A waterjet boat stops and backs by dropping a deflector behind its nozzle. Sizes run from the deflector's pivot: z aft along the jet, y up, x across.

- Two swinging arms hold it. Their outer faces lie at x = ±160, and each has four 11 mm holes at z = 332, y = ±102 and ±138. The arms are 15 mm thick; the bolts are M10 × 30.
- The jet is 132 mm across and centred. The nozzle ends at z = 260 when straight, and steers 27 degrees each way.
- The water must leave forward and to both sides, clear of the hull.
- Load: 8.4 kN of jet at full speed, plus about 6 kN as it leaves, so 14 kN aft.
- The jet twists the deflector most when it is half in, and the actuator has only 650 N·m there, so stray water must add as little twist about the pivot as possible.
- Sea water; 30 a year.

The jet has to be split and turned smoothly, which asks for a curved bowl with vanes inside. At 30 a year that is a sand casting in A356, moulded rim up with a hanging core.

The bowl is 500 × 380 mm and 150 mm deep, with 8 mm walls and 8 degrees of taper. Its rim stands at z = 360, 100 mm behind the nozzle. A cusp on the centreline parts the jet toward two side ports. Together the ports open about 310 cm², more than twice the jet's 137 cm².

Above the cusp lies a shelf whose plane runs through the pivot. Water that climbs the bowl and leaves along it has no lever to twist the bucket.

Four lugs meet the arms and are milled inside to x = ±160. They are 16 mm thick, so the bolts get 15 mm of thread; eight of them share 14 kN. A rib stiffens the lower side. The metal is thick at the cusp's root and may shrink there, so first castings need inspecting.

The model, in CadQuery:

```python
"""Reverse bucket, drawn from the middle of its rim, which lies 360 aft of the pivot; z runs aft and y up."""

import math
import cadquery as cq

HEAVY = 15
ARM_X = 145
BUCKET_W, BUCKET_H, BUCKET_DEPTH, BUCKET_CORNER, BUCKET_ROUND, BUCKET_TAPER, BUCKET_WALL = 500, 380, 150, 150, 110, 8, 8
BUCKET_RIM_Z = 360
BUCKET_RIB_W, BUCKET_RIB_H = 16, 10
LUG_Y0, LUG_Y1, LUG_OUT, LUG_T, LUG_BOLTS = 85, 155, 55, 16, (-138, -102, 102, 138)
BUCKET_PORT_X, BUCKET_PORT_H, BUCKET_PORT_DEPTH = 185, 150, 105  # the two streams leave 40 degrees outward and pass under the chines: 4.8 kN astern
SPLITTER_Z, SPLITTER_R, SHELF_Y, SHELF_Z = 70, 40, 80, 10
DRAFT = 1.5


def tan(a):
    return math.tan(math.radians(a))


def dome(inset):
    """The bucket's bowl from its rim aft."""
    rim = (
        cq.Sketch()
        .rect(BUCKET_W - 2 * inset, BUCKET_H - 2 * inset)
        .vertices()
        .fillet(BUCKET_CORNER - inset)
    )
    return (
        cq.Workplane("XY")
        .placeSketch(rim)
        .extrude(BUCKET_DEPTH - inset, taper=BUCKET_TAPER)
        .faces(">Z")
        .edges()
        .fillet(BUCKET_ROUND - inset)
    )


LUG_X, LUG_BOLT_Z = ARM_X + HEAVY, -28


def bucket_lugs(z0, z1, top):
    """The four lugs between two depths, clear of the streams that pass between them."""
    grow0, grow1 = [(z + LUG_OUT) * tan(DRAFT) for z in (z0, z1)]
    lug = (
        cq.Workplane("XY", origin=(LUG_X + LUG_T / 2 - 1, (LUG_Y0 + top) / 2, z0))
        .rect(LUG_T + 2 + 2 * grow0, top - LUG_Y0 + 2 * grow0)
        .workplane(offset=z1 - z0)
        .rect(LUG_T + 2 + 2 * grow1, top - LUG_Y0 + 2 * grow1)
        .loft(ruled=True)
    )
    return lug.mirror("YZ", union=True).mirror("XZ", union=True)


SHELF = cq.Plane(origin=(0, SHELF_Y, 0), xDir=(1, 0, 0), normal=(0, BUCKET_RIM_Z, -SHELF_Y))


def bucket_vanes():
    """A cusp parts the jet toward the two ports. The shelf over it points at the pivot, so that water which climbs the bowl at part stroke leaves without a moment."""
    back, root = BUCKET_DEPTH - BUCKET_WALL + 1, 3 + SPLITTER_R
    bend = SPLITTER_R * math.cos(math.radians(45))
    splitter = (
        cq.Workplane("XZ")
        .moveTo(0, SPLITTER_Z)
        .lineTo(2, SPLITTER_Z)
        .lineTo(3, back - SPLITTER_R)
        .threePointArc((root - bend, back - SPLITTER_R + bend), (root, back))
        .lineTo(root, BUCKET_DEPTH)
        .lineTo(0, BUCKET_DEPTH)
        .close()
        .extrude(BUCKET_H, both=True)
        .mirror("YZ", union=True)
    )
    above = cq.Workplane(SHELF).rect(BUCKET_W, 4 * BUCKET_DEPTH).extrude(2 * BUCKET_H)
    shelf = cq.Workplane(SHELF).rect(2 * LUG_X, 2 * BUCKET_DEPTH + 20).extrude(BUCKET_WALL)
    ahead = (
        cq.Workplane("XY", origin=(0, 0, SHELF_Z))
        .rect(BUCKET_W, 2 * BUCKET_H)
        .extrude(-2 * BUCKET_DEPTH)
    )
    return splitter.cut(above).union(shelf.cut(ahead))


def bucket_ports():
    return (
        cq.Workplane("YZ", origin=(BUCKET_PORT_X, 0, 0))
        .rect(BUCKET_PORT_H, 2 * BUCKET_PORT_DEPTH)
        .extrude(BUCKET_W / 2 - BUCKET_PORT_X + 5)
        .edges("|X")
        .fillet(25)
        .mirror("YZ", union=True)
    )


def bucket_rib():
    """It runs round the middle of the bowl's keel side, and dies into the back."""
    return (
        cq.Workplane("XY", origin=(0, -BUCKET_H / 2, 0))
        .rect(BUCKET_RIB_W, BUCKET_H)
        .extrude(BUCKET_DEPTH - 1, taper=DRAFT)
        .intersect(dome(-BUCKET_RIB_H))
    )


def bucket_room():
    return (
        dome(BUCKET_WALL)
        .cut(bucket_lugs(-1, BUCKET_DEPTH, BUCKET_H / 2))
        .cut(bucket_vanes())
    )


def bucket_body():
    return (
        dome(0)
        .union(bucket_rib())
        .union(bucket_lugs(-LUG_OUT, 0, LUG_Y1))
        .cut(bucket_room())
        .cut(bucket_ports())
    )


between_lugs = cq.Workplane("XY", origin=(0, 0, -2)).rect(2 * LUG_X, BUCKET_H).extrude(-LUG_OUT)
bolts = (
    cq.Workplane("YZ", origin=(BUCKET_W / 2, 0, 0))
    .pushPoints([(y, LUG_BOLT_Z) for y in LUG_BOLTS])
    .circle(10 / 2)
    .extrude(-BUCKET_W)
)

result = bucket_body().cut(between_lugs).cut(bolts)
```
